- Job: one half of a grip that fixes a drone's arm tube between two flat plates. An opposing half closes on the tube from the other side.
- Tube: 30 mm outside, 1 mm wall. Its axis is the datum.
- Plates: their inner faces lie 18 mm above and below the axis. Their 3.4 mm holes for M3 bolts are 19 mm to each side of it.
- Room: the smallest plate covers 11 mm along the tube and 49 mm across it.
- Load: 120 N of lift at the motor, 635 mm from the aircraft's centre. The arm is held at 115 and 170 mm, so the outer grip takes 120 × 520 / 55 = 1,130 N across the tube.
- Outdoors, with constant rotor vibration. Mass matters.
- 1,440 a year.

At 1,440 a year this piece has to be quick to make, so it is one constant profile: milled from 6061, faced to thickness and drilled in a jig.

The half is 8 mm thick along the tube. The worst load then presses on the tube with 1,130 N / (30 × 8 mm) = 4.7 MPa, which a 1 mm wall bears. Its top lies 18 mm from the axis to meet the plate, which leaves 3 mm over the crown of the tube.

The split face stops 0.5 mm short of the axis. Two halves therefore keep a 1 mm gap, and the bolts squeeze the tube before the faces can touch.

A width of 46 mm puts the bolt holes in the middle of the metal beside the tube, with 2.3 mm left on either side of each. The two outer corners are rounded by 1 mm.

The model, in CadQuery:

```python
"""Tube clamp."""

import cadquery as cq

CLEAR = {2: 2.4, 2.5: 2.9, 3: 3.4, 4: 4.5, 5: 5.5, 6: 6.6, 8: 9}
TUBE_D = 30
CLAMP_W, CLAMP_H, CLAMP_T, CLAMP_GAP, BOLT_Y = 46, 18, 8, 0.5, 19


def sleeve_holes(stations):
    return [(x, y) for x in stations for y in (-BOLT_Y, BOLT_Y)]


tube = cq.Workplane("YZ").circle(TUBE_D / 2).extrude(CLAMP_T, both=True)

result = (
    cq.Workplane("XY", origin=(0, 0, CLAMP_GAP))
    .box(CLAMP_T, CLAMP_W, CLAMP_H - CLAMP_GAP, centered=(True, True, False))
    .edges("|X and >Z")
    .fillet(1)
    .cut(tube)
    .faces(">Z")
    .workplane(origin=(0, 0, CLAMP_H))
    .pushPoints(sleeve_holes([0]))
    .hole(CLEAR[3])
)
```
